This housing carries one twin-wheel module of a robot. It encloses a greased differential and hangs from the steering tube.

Heights are from the axle, which runs 210 mm above the floor:
- Top face at 185 mm, for a 175 mm steering flange with eight M12 bolts on 140 mm.
- A bearing of 80 mm outside diameter and 34.9 mm width, its underside at 139 mm, on a 1 mm shim. The flange's tube enters the same bore above it.
- A bevel pinion, 67 mm across, goes in from above.
- A crown wheel, 182.3 mm across, goes in from the side.
- Two covers close the ends, 78 mm either side of the middle, each with an O-ring on a 186 mm spigot and six M8 screws on 208 mm.
- Load: 9 kN down, and up to 6.7 kN sideways at the floor.
- At least 80 mm must stay free above the floor.
- Three a year.

The shape is a barrel crossed by an upright nose, hollow throughout. Cut from solid, each would start as a block of about 90 kg, so I cast it in grey iron, with a single core for the whole inside. Only the ends, the nose and the threads are machined.

The barrel's wall is 10 mm. Its ends thicken to 230 mm across, which gives the cover screws 16 mm of thread. The 186 mm bores let the crown wheel pass with about 2 mm to spare all round, and the 71 mm passage does the same for the pinion.

Round the bearing the nose is 112 mm across, a 16 mm wall. Just under the top flange, the sideways push bends it by 6.7 kN × 0.377 m = 2.5 kN m, or 25 MPa, modest for grey iron. Two webs tie the top flange to the barrel.

The largest radius is 118 mm, so 92 mm stays free above the floor.

The part in FreeCAD (millimetres):

```python
"""Differential housing. Holds semi-fluid gear grease, which is filled and drained by the covers' plugs."""

import math
import FreeCAD as App
import Part
from FreeCAD import Vector

BEARINGS = {"32019": (95, 145, 32), "32018": (90, 140, 32), "3008": (40, 68, 21), "3307": (35, 80, 34.9), "6011": (55, 90, 18), "6208": (40, 80, 18), "6310": (50, 110, 27)}
PRESS = 0.02
NOSE_TOP = 185
NOSE_D = 112
NOSE_FLANGE_T = 18
FLANGE_D = 175
FLANGE_PCD = 140
FLANGE_BOLTS = 8
NOSE_BEARING_Z, NOSE_PASSAGE, LEAD_IN = NOSE_TOP - 46, 71, 1
SHIM_T = 1
NOSE_FLOOR = NOSE_BEARING_Z - SHIM_T
BARREL_R, BARREL_IN, BARREL_HALF, BARREL_FLANGE_R, BARREL_RIB_R, BARREL_RIB_Y, BARREL_BORE = 107, 97, 78, 115, 118, 25, 186
COVER_PCD = 208
COVER_SCREWS = 6
COVER_THREAD = 16

X, Y, Z = Vector(1, 0, 0), Vector(0, 1, 0), Vector(0, 0, 1)


def polar(r, angle):
    return r * math.cos(math.radians(angle)), r * math.sin(math.radians(angle))


def ring_of(pcd, count, start=0):
    """Points of a bolt circle."""
    return [polar(pcd / 2, start + 360 * k / count) for k in range(count)]


def both_sides(half):
    """An outline from its right half."""
    return half + [(-x, y) for x, y in reversed(half)]


def outline(points):
    return Part.Face(Part.makePolygon(points + points[:1]))


NOSE_SEAT = BEARINGS["3307"][1] - PRESS
FLANGE_SCREWS = ring_of(FLANGE_PCD, FLANGE_BOLTS, 180 / FLANGE_BOLTS)
COVER_HOLES = ring_of(COVER_PCD, COVER_SCREWS)


def blended(points, out, up, low, high, radius):
    """An outline whose corners between the heights low and high are rounded."""
    corners = [out * r + up * h for r, h in points]
    spans = []
    for (r, h), before, here, after in zip(points, corners[-1:] + corners, corners, corners[1:] + corners[:1]):
        if low < h < high:
            a = (before - here).normalize()
            b = (after - here).normalize()
            half_angle = a.getAngle(b) / 2
            middle = (a + b).normalize()
            reach = radius / math.tan(half_angle)
            spans.append([here + a * reach, here + middle * (radius / math.sin(half_angle) - radius), here + b * reach])
        else:
            spans.append([here])
    edges = []
    for span, following in zip(spans, spans[1:] + spans[:1]):
        if len(span) == 3:
            edges.append(Part.Arc(*span).toShape())
        if span[-1].distanceToPoint(following[0]) > 1e-6:
            edges.append(Part.LineSegment(span[-1], following[0]).toShape())
    return Part.Face(Part.Wire(edges))


def housing_body():
    """The outside of the casting, parted at x = 0."""
    neck = NOSE_TOP - NOSE_FLANGE_T
    # the cylindrical flanges start where the rounding of their 45 degree slope ends
    land = BARREL_HALF - 24 + 3 * math.tan(math.radians(22.5))
    half = [(BARREL_R, BARREL_RIB_Y - 7), (BARREL_RIB_R, BARREL_RIB_Y - 4), (BARREL_RIB_R, BARREL_RIB_Y + 4), (BARREL_R, BARREL_RIB_Y + 7),
            (BARREL_R, BARREL_HALF - 32), (BARREL_FLANGE_R, BARREL_HALF - 24), (BARREL_FLANGE_R, land), (0, land)]
    nose = [(0, 60), (NOSE_D / 2, 60), (NOSE_D / 2, neck - 2), (FLANGE_D / 2, neck), (FLANGE_D / 2, NOSE_TOP), (0, NOSE_TOP)]

    # the seam of the barrel runs along its top, under the nose
    barrel = blended([(r, -y) for r, y in reversed(half)] + half, Z, Y, -land, land, 3).revolve(Vector(), Y, 360)
    for side in (-1, 1):
        barrel = barrel.fuse(Part.makeCylinder(BARREL_FLANGE_R, BARREL_HALF - land, Y * (side * land), Y * side))
    body = barrel.fuse(blended(nose, X, Z, 61, NOSE_TOP - 1, 4).revolve(Vector(), Z, 360))

    # where the nose meets the barrel
    joint = [e for e in body.Edges if e.BoundBox.ZMin > 80 and e.BoundBox.ZMax < 125]
    body = body.makeFillet(3, joint)

    # web from the flange down to the barrel
    side_view = both_sides([(BARREL_R - 6, 20), (BARREL_R - 2, 40), (FLANGE_D / 2 - 7, neck + 4)])
    top_view = both_sides([(1, -8), (BARREL_R, -5), (BARREL_R, 5), (1, 8)])
    web = outline([Vector(x, -10, z) for x, z in side_view]).extrude(Vector(0, 20, 0))
    web = web.common(outline([Vector(x, y, 0) for x, y in top_view]).extrude(Vector(0, 0, NOSE_TOP)))
    return body.fuse(web)


def housing_room():
    """The inside."""
    half = [(BARREL_IN, BARREL_HALF - 30), (BARREL_BORE / 2, BARREL_HALF - 22), (BARREL_BORE / 2, BARREL_HALF), (0, BARREL_HALF)]
    points = half + [(r, -y) for r, y in reversed(half)]
    room = outline([Vector(r, y, 0) for r, y in points]).revolve(Vector(), Y, 360)
    return room.fuse(Part.makeCylinder(NOSE_PASSAGE / 2, NOSE_TOP))


housing = housing_body().cut(housing_room())
housing = housing.cut(Part.makeCylinder(NOSE_SEAT / 2, NOSE_TOP, Vector(0, 0, NOSE_FLOOR)))

for face, normal, d in ((Z * NOSE_TOP, Z, NOSE_SEAT), (Y * -BARREL_HALF, Y * -1, BARREL_BORE), (Y * BARREL_HALF, Y, BARREL_BORE)):
    housing = housing.cut(Part.makeCone(d / 2 - 2 * LEAD_IN, d / 2 + LEAD_IN, 3 * LEAD_IN, face - normal * (3 * LEAD_IN), normal))

for x, y in FLANGE_SCREWS:
    housing = housing.cut(Part.makeCylinder(12 / 2, NOSE_FLANGE_T + 4, Vector(x, y, NOSE_TOP), Z * -1))

for side in (-1, 1):
    for x, z in COVER_HOLES:
        start = Vector(x, side * BARREL_HALF, z)
        housing = housing.cut(Part.makeCylinder(8 / 2, COVER_THREAD, start, Y * -side))
        housing = housing.cut(Part.makeCylinder(6.8 / 2, COVER_THREAD + 4, start, Y * -side))

result = housing
Part.show(result)
```
